Armour for the right hip arm of a wearable frame; it hides the arm and carries no load except knocks. Datum, in mm: x outward along the arm, y up from its centreline, z from the middle of its thickness.

- The arm offers a flat face at z = 11, from x = −43 to 57 and y = −15.5 to 15.5.
- It has an M3 thread at (−35, 9). A second M3 screw comes from behind at (6, −11), and its tip reaches z = 18.
- A 44 mm collar begins at x = 57.3.
- A fixed 28 mm boss is centred at (−42.5, 32), and the arm swings 15° each way about it.
- The inner end may not pass x = −44.
- Only one screw may show.
- Outdoors, painted.
- 40 a year.

Two neighbours set the length: the plate runs from x = −43 to 57, 0.3 short of the collar. Its upper edge falls from y = 23 at the crease to 17 at the inner end, which leaves just under 0.8 mm to the boss. The boss is round about the swing's own centre, so that gap holds through the swing.

The face rises from z = 14 to 22 at x = 0 and falls to 19. These shallow slopes would show filament steps under paint, so I sinter it in PA12. Underneath it is hollowed to a 2.4 roof to save weight, with a solid block left for the hidden screw's insert.

The visible button head sits in a counterbore on 2.4 mm of material, below the surface. A 0.6 joint line marks the crease, with short slots and 1.5 bevels for looks. The slots are only 1.5 deep: at 2.5, the one beside the hidden screw would leave a skin of only 0.2 over the insert's hole, and three others would break through the roof at their ends. At 1.5 they leave 1.2 over the hole and nearly 0.9 over the hollow.

CAD program (build123d, mm):

```python
"""Right hip plate."""

import math
from build123d import *

MOVING = 0.3
LEAD = 0.4
CLEAR = {3: 3.4, 4: 4.5, 5: 5.3}  # clearance holes
INSERT = {3: 5, 4: 8}  # lengths of the heat-set inserts; their holes are d + 1
BUTTON = {3: (5.7, 1.65), 4: (7.6, 2.2), 6: (10.5, 3.3)}  # ISO 7380 head
CAP = {3: (5.5, 3), 4: (7, 4), 5: (8.5, 5)}  # ISO 4762 head
WALL = 2.4
SLOT_L, SLOT_W = 7, 2.2
SEAM = 0.6
HIP_ARM_T = 22
HIP_PLATE = [(-43, 17), (0, 23), (57, 20), (57, -20), (0, -23), (-33, -19), (-35, -7), (-43, -2)]
HIP_PLATE_SIDE = [(-43, 11), (-43, 14), (0, 22), (57, 19), (57, 11)]
HIP_PLATE_ROOM = [(-24, 13), (44, 13), (44, -13), (12, -13), (12, -5), (0, -5), (0, -13), (-24, -13)]
HIP_PLATE_SLOTS = ([(15, 37, -45)], [(15, 7, 45), (12.5, 50, 45)])
HIP_PLATE_SCREW = (-35, 9)
HIP_PLATE_SEAT = 13.4
HIP_PLATE_HIDDEN = (6, -11)
HERE = Location()
ACROSS, UPWARD = Plane.YZ.location, Plane.XZ.location  # for outlines in (y, z) along x, and in (x, z) along -y
ADD, CUT, KEEP = Mode.ADD, Mode.SUBTRACT, Mode.INTERSECT


def both(half):
    """A whole outline from its right half."""
    return [*half, *[(-x, y) for x, y in reversed(half) if x]]


def turned(profile, at=HERE, mode=ADD):
    """Revolves an outline of (radius, z)."""
    with BuildPart() as feature:
        with BuildSketch(Plane.XZ):
            Polygon(*profile, align=None)
        revolve(axis=Axis.Z)
    add(at * feature.part, mode=mode)


def bore(d, mouth, end, at=HERE, lead=LEAD):
    """A hole with a lead-in at its mouth."""
    r, way = d / 2, math.copysign(1, end - mouth)
    turned([(0, mouth), (r + lead, mouth), (r, mouth + way * lead), (r, end), (0, end)], at, CUT)


def slab(outline, z0, z1, at=HERE, mode=ADD, edge=0.0, corner=0.0, under=0.0):
    """Extrudes an outline, with rounded corners and a chamfer above and below."""
    with BuildPart() as feature:
        with BuildSketch(Plane.XY.offset(z0)) as sketch:
            Polygon(*outline, align=None)
            if corner:
                fillet(sketch.vertices(), corner)
        extrude(amount=z1 - z0, dir=(0, 0, 1))
        for size, end in ((edge, -1), (under, 0)):
            if size:
                chamfer(feature.edges().group_by(Axis.Z)[end], size)
    add(at * feature.part, mode=mode)


def slots(places, face, depth, length=SLOT_L, width=SLOT_W):
    """The short slots of the armour: (x, y, angle) on a facet."""
    with BuildSketch(Plane(face).offset(1)) as sketch:
        for x, y, angle in places:
            with Locations((x, y)):
                SlotOverall(length, width, rotation=angle)
    extrude(sketch.sketch, amount=-depth - 1, mode=CUT)


def joint_line(half, face, bevel, at):
    """The fine line over a cover's face and down its flanks."""
    outer = both([(half + 1, -40), (half + 1, face + 1)])
    inner = both([(half - SEAM, -40), (half - SEAM, face - SEAM - bevel), (half - SEAM - bevel, face - SEAM)])
    slab([*outer, *inner[::-1]], -SEAM / 2, SEAM / 2, at * UPWARD, CUT)


def mirrored_slots(places):
    return [(s * x, y, s * angle) for x, y, angle in places for s in (1, -1)]


def faceted(plan, side, bevel):
    """A plan outline cut to a side outline, with its long top edges bevelled."""
    with BuildPart() as body:
        slab(plan, -100, 100)
        slab(side, -100, 100, ACROSS, KEEP)
        if bevel:
            tops = [e for f in body.faces() if f.normal_at().Z > 0.7 for e in f.edges()]
            flanks = [e for f in body.faces() if abs(f.normal_at().X) > 0.7 for e in f.edges()]
            chamfer([e for e in tops if any(e.is_same(k) for k in flanks)], bevel)
    return body.part


def facet(a, b):
    """The facet from a to b of a side outline, with its origin at a."""
    return Pos(0, *a) * Rot(math.degrees(math.atan2(b[1] - a[1], b[0] - a[0])), 0, 0)


def below(x, y, z):
    """A place whose z points at the wearer."""
    return Pos(x, y, z) * Rot(180, 0, 0)


def insert_hole(d, at, deeper=1.0):
    bore(d + 1, 0.2, -INSERT[d] - deeper, at, 0.5)


def counterbore(d, depth, at, head=CAP, above=30):
    r, wide = CLEAR[d] / 2, head[d][0] / 2 + MOVING
    turned([(0, above), (wide, above), (wide, 0), (r, 0), (r, -depth), (0, -depth)], at, CUT)


along = Rot(0, 0, -90)
with BuildPart() as part:
    add(along * faceted([(-y, x) for x, y in HIP_PLATE], HIP_PLATE_SIDE, 0))
    chamfer([f.edges().sort_by(Axis.Z)[-1] for f in part.faces() if abs(f.normal_at().Y) > 0.98], 1.5)
    slots(mirrored_slots(HIP_PLATE_SLOTS[0]), along * facet(*HIP_PLATE_SIDE[1:3]), 1.5)  # stays clear of the hollow
    slots(mirrored_slots(HIP_PLATE_SLOTS[1]), along * facet(*HIP_PLATE_SIDE[2:4]), 1.5)  # and of the insert's hole
    add(along * faceted([(-y, x) for x, y in HIP_PLATE_ROOM], [(x, z - WALL) for x, z in HIP_PLATE_SIDE], 0), mode=CUT)
    joint_line(HIP_PLATE[1][1], HIP_PLATE_SIDE[2][1], 1.5, along)
    counterbore(3, 5, Pos(*HIP_PLATE_SCREW, HIP_PLATE_SEAT), BUTTON)
    insert_hole(3, below(*HIP_PLATE_HIDDEN, HIP_ARM_T / 2), 3)

result = part.part
```
